Inside a control cabinet, one upright plate carries two top-hat rails with about 10 kg of switchgear reaching up to 150 mm forward. The plate, already wired, goes in through a door opening of 596 x 534 mm and is then screwed to the floor from that side. Heights are from the cabinet floor, widths from the plate's centre. The rails are 480 mm long, centred 119.2 and 299.2 mm high, each with M4 screws at ±75 and ±225 mm. The floor has two M5 nuts at ±220 mm, 27 mm in front of the plate's face. Two M6 spacers at ±230 mm, 385 mm high, tie it to the back wall 150 mm behind; they go in on the plate, and their rear screws are driven from outside that wall. It must give the rails a bare metal earth path. We build 150 a year.

A bare, conducting face rules out paint, so I use galvanised DX51D, laser-cut and bent once. It is 2.66 mm thick.

At 520 x 400 mm the plate passes the door opening and leaves 20 mm beside each end of the rails. Its foot is bent forward and reaches 45 mm, so the two floor screws lie in front of the plate, where a hex key reaches them from the door. Bent backward, they would be hidden behind the switchgear.

The gear's weight acts about 75 mm forward: 10 x 9.81 x 0.075 = 7.4 N m. The spacers, 385 mm up, hold that with 19 N, so one bend is enough and the sides need no flanges.

The rails screw into eight M4 clinch nuts pressed into 5.4 mm holes. A rail can then be changed from the front, without reaching into the gap behind.

The part in OpenSCAD (millimetres):

```openscad
// Mounting plate. Local z points to the door; the foot is bent that way.

$fn = 96;

CLEAR_M5 = 5.5;
CLEAR_M6 = 6.6;
CLINCH_M4 = 5.4;  // self-clinching nut: shank
FLOOR_T = 3.04;
BOX = 38.1;
CASTER_H = 87;
FOOT_T = 12.7;
SILL_Z = CASTER_H + FOOT_T;
FLOOR_Z = SILL_Z + BOX + FLOOR_T;
PANEL = [520, 400];
PANEL_T = 2.66;
PANEL_FOOT = 45;
STAYS = [PANEL[0] - 60, PANEL[1] - 15];  // span and height of the two stays to the back skin
RAIL_L = 480;
RAIL_Z = [260, 440];
eps = 0.01;

PANEL_SCREWS = [for (i = [-1, 1]) [i * (PANEL[0] - 80) / 2, 0]];
RAIL_SCREWS = [for (k = [-3, -1, 1, 3]) k * (RAIL_L - 30) / 6];
PANEL_NUTS = [for (z = RAIL_Z, x = RAIL_SCREWS) [x, z - FLOOR_Z]];

w = PANEL[0];
h = PANEL[1];
t = PANEL_T;

// Plain holes, each down the z axis of its place.
module holes(places, d, depth) {
    for (place = places)
        translate([place[0], place[1], -depth - eps])
            cylinder(d = d, h = depth + 2 * eps);
}

// The area within a bend of radius r, up to the given far corner.
module bend_area(r, corner) {
    hull() {
        translate([2 * t, t])
            circle(r);
        polygon([[2 * t - r, corner[1]], corner, [corner[0], t - r]]);
    }
}

// Sheet and foot, seen from the side.
module profile() {
    difference() {
        bend_area(2 * t, [h, PANEL_FOOT]);
        bend_area(t, [h + eps, PANEL_FOOT + eps]);
    }
}

difference() {
    rotate([90, 0, 90])
        linear_extrude(w, center = true)
            profile();

    translate([0, t, PANEL_FOOT - 18])
        rotate([-90, 0, 0])
            holes(PANEL_SCREWS, CLEAR_M5, t);
    holes(PANEL_NUTS, CLINCH_M4, t);
    holes([for (i = [-1, 1]) [i * STAYS[0] / 2, STAYS[1]]], CLEAR_M6, t);
}
```
